At each outer corner of a two-storey machine frame an upright stands between two deck sheets 495 mm apart, whose corners are rounded to 42 mm radius, and carries up to 700 N of the upper storey. Rails 45 mm square meet its two inner faces, with centre lines at 22.5 and 472.5 mm above the lower sheet; their anchors have T-heads 19 × 9 × 4.5 mm that grip behind a 4 mm lip with a 10 mm mouth, and between the rails 5 mm wall panels reach up to 14.4 mm into the same faces. The frame stands in a dry room where people brush past its corners, and 40 uprights are needed a year.

Anchors and panels both need a continuous slot in two neighbouring faces, while the outside has to follow the sheets' 42 mm corner. A quarter-round 45 mm extrusion in 6063-T6 gives both, so the post is only sawn to 495 mm from anodised bar.

Each slot has a 10 mm mouth behind 4 mm lips and is 20 mm wide inside for the T-heads. It narrows to 5.2 mm at its floor, 14.5 mm deep, which steadies the edge of a 5 mm panel. The anchors can sit at any height, so the post needs no cross holes.

Hollows leave about 680 mm² of metal, and 700 N gives only 1 MPa. Strength doesn't set the section; the slots and the corner do. The smooth outer face has no slot to catch clothing or dirt.

The part in FreeCAD (millimetres):

```python
"""Lower corner post."""

import FreeCAD as App
import Part
from FreeCAD import Vector

TAP_DRILL = {3: 2.5, 4: 3.3, 5: 4.2, 6: 5, 8: 6.8, 12: 10.2}
CELL = 45
HALF = CELL / 2
FRAME_SLOT = ((5, 0), (5, 4), (10, 4), (10, 9), (2.6, 14.5))
CORNER_RADIUS = 42
OPENING = 450


def prism(points, length):
    corners = [Vector(x, y, 0) for x, y in points]
    face = Part.Face(Part.makePolygon(corners + corners[:1]))
    return face.extrude(Vector(0, 0, length))


def corner_edges(shape, corners):
    """The upright edges at the given XY corners."""
    return [
        e for e in shape.Edges
        if e.BoundBox.ZLength > 1
        and any(abs(e.CenterOfMass.x - x) < 0.01 and abs(e.CenterOfMass.y - y) < 0.01 for x, y in corners)
    ]


def slot_outline(slot):
    return [(w, -d) for w, d in slot] + [(-w, -d) for w, d in slot[::-1]]


def round_section(length):
    """Quarter-round toward -X and -Y, with slots toward +X and +Y."""
    voids = [(-20.3, 20.3), (-12.3, 20.3), (-12.3, 12.3), (-7.5, 6), (-7.5, -4.5), (-10, -7), (-15.5, 0.5), (-19, 9.5)]
    section = Part.makeBox(CELL, CELL, length, Vector(-HALF, -HALF, 0))
    section = section.makeFillet(CORNER_RADIUS, corner_edges(section, [(-HALF, -HALF)]))
    section = section.makeFillet(1, corner_edges(section, [(HALF, -HALF), (HALF, HALF), (-HALF, HALF)]))

    slot = slot_outline(FRAME_SLOT)
    return section.cut([
        prism([(x, HALF + y) for x, y in slot], length),
        prism([(HALF + y, x) for x, y in slot], length),
        Part.makeCylinder(TAP_DRILL[12] / 2, length),
        Part.makeBox(20.3 - 12.3, 20.3 - 12.3, length, Vector(12.3, 12.3, 0)),
        prism(voids, length),
        prism([(y, x) for x, y in voids], length),
    ])


length = OPENING + CELL

rail = round_section(length)

result = rail
Part.show(result)
```
